Floats sit on the side bars of an underwater vehicle. Each is a block of rigid foam inside two shell halves, and you design the outboard half.

Datum is the axis of the Ø10 bar at the float's middle; x points outboard, y up, z along. The inboard half meets you at x = 0, where its outline runs from y -12.5 to 18 and z ±66.5. Its M3 screws come through the bar along x at z 0 and ±60.5, and end at x 8.1. Along its top seam it has a tongue 0.9 deep and 0.75 thick, from y 16.4 to 17.15 and z ±64.5. It also carries two cable hooks, from z 53 to 66.5 at both ends, which hang down to y -22; shield them from outboard.

Your half of the foam is 125 long and reaches x 8.3, from y -10.7 to 16.2. Its outer edges are rounded, 6 at the top and 2 below, and it has a Ø8 hole round each screw. The foam bears the water pressure, and water may enter. Expect scrapes and knocks on quays, and sun. 8,000 a year.

Water gets inside, so the shell carries no depth pressure, only knocks. PC-ABS at 1.6 mm is enough for that and keeps the weight down. Sun makes plain PC-ABS brittle, and knocks would then crack it, so the shell is of a UV-stabilised grade. At 8,000 a year it is moulded, drawn outboard along x with 1° of draft.

The tray is 133 mm long and 10 mm deep, so the foam drops in with 0.1 mm to spare at the side. The outer top edge is rounded 7.5 mm to slide along walls. At both ends a leg runs down to y -22 and covers the cable hook on the other half.

Three bosses about Ø7.4 end in saddles on the bar. The screws then clamp shell to bar directly and don't crush the tray. Plastic threads would wear with each repair, so each boss has a Ø4 hole for a heat-set M3 insert. It stops 1.3 mm short of the outside, which stays smooth. A rebate 1 mm deep takes the tongue, so a knock can't push the long top edge in past the other half.

CAD program (CadQuery, mm):

```python
"""Outer float shell, of UV-stabilised PC-ABS."""

import math
import cadquery as cq


def tan(degrees):
    return math.tan(math.radians(degrees))


DRAFT = 1.0
INSERT_D = 4  # M3, heat-set
RAIL_D = 10
FLOAT_HALF, FLOAT_SIDE, FLOAT_TOP, FLOAT_BELLY, FLOAT_LEG, FLOAT_WALL = 66.5, 10, 18, -12.5, -22, 1.6
FLOAT_LEG_FROM, FLOAT_LEG_TO = 44, 53
FLOAT_SCREWS = [-60.5, 0, 60.5]
FLOAT_INSERT_FLOOR = 8.7


def both_sides(points):
    """An outline that is symmetric in u, from its right half."""
    return [*points, *((-u, v) for u, v in reversed(points) if u)]


def drafted(points, height, draft=DRAFT):
    """An outline (-z, y) drawn out from the parting plane toward +x, narrowing by the draft."""
    foot = cq.Wire.makePolygon([cq.Vector(0, v, -u) for u, v in points], close=True)
    top = foot.offset2D(-height * tan(draft), "intersection")[0].moved(cq.Location(cq.Vector(height, 0, 0)))
    return cq.Workplane(obj=cq.Solid.makeLoft([foot, top], True))


def float_body(wall):
    """One half of a float, from the rail's middle plane toward +x, set in by wall."""
    end, top, belly, leg = FLOAT_HALF - wall, FLOAT_TOP - wall, FLOAT_BELLY + wall, FLOAT_LEG + wall
    side, shift = FLOAT_SIDE - wall, 0.45 * wall
    under = [(FLOAT_LEG_FROM + shift, belly), (FLOAT_LEG_TO + shift, leg), (end, leg)]
    body = drafted(both_sides([*under, (end, top)]), side)
    body = body.faces(">X").edges(">Y").fillet(7.5 - wall)
    return body.faces(">X").edges().filter(lambda e: e.Center().y < belly + 0.5).fillet(3.6 - wall)


def float_step(x0, x1, play):
    """Along the top seam: the outer shell's rebate."""
    half, y = FLOAT_HALF - FLOAT_WALL - 0.4 + play, FLOAT_TOP - FLOAT_WALL
    return cq.Workplane("XY", origin=(x0, y - play, -half)).box(
        x1 - x0, 0.75 + 2 * play, 2 * half, centered=False
    )


shell = float_body(0).cut(float_body(FLOAT_WALL))
shell = shell.cut(float_step(-0.1, 1, 0.05))

for z in FLOAT_SCREWS:  # bosses that saddle the rail and take the inserts
    boss = cq.Solid.makeCone(3.7, 3.6, 6, cq.Vector(FLOAT_SIDE - 1, 0, z), cq.Vector(-1, 0, 0))
    hole = cq.Workplane("YZ", origin=(-1, 0, z)).circle(INSERT_D / 2).extrude(FLOAT_INSERT_FLOOR + 1)
    shell = shell.union(cq.Workplane(obj=boss)).cut(hole)

rail_seat = cq.Workplane("XY").circle(RAIL_D / 2).extrude(FLOAT_HALF + 1, both=True)
shell = shell.cut(rail_seat)

result = shell
```
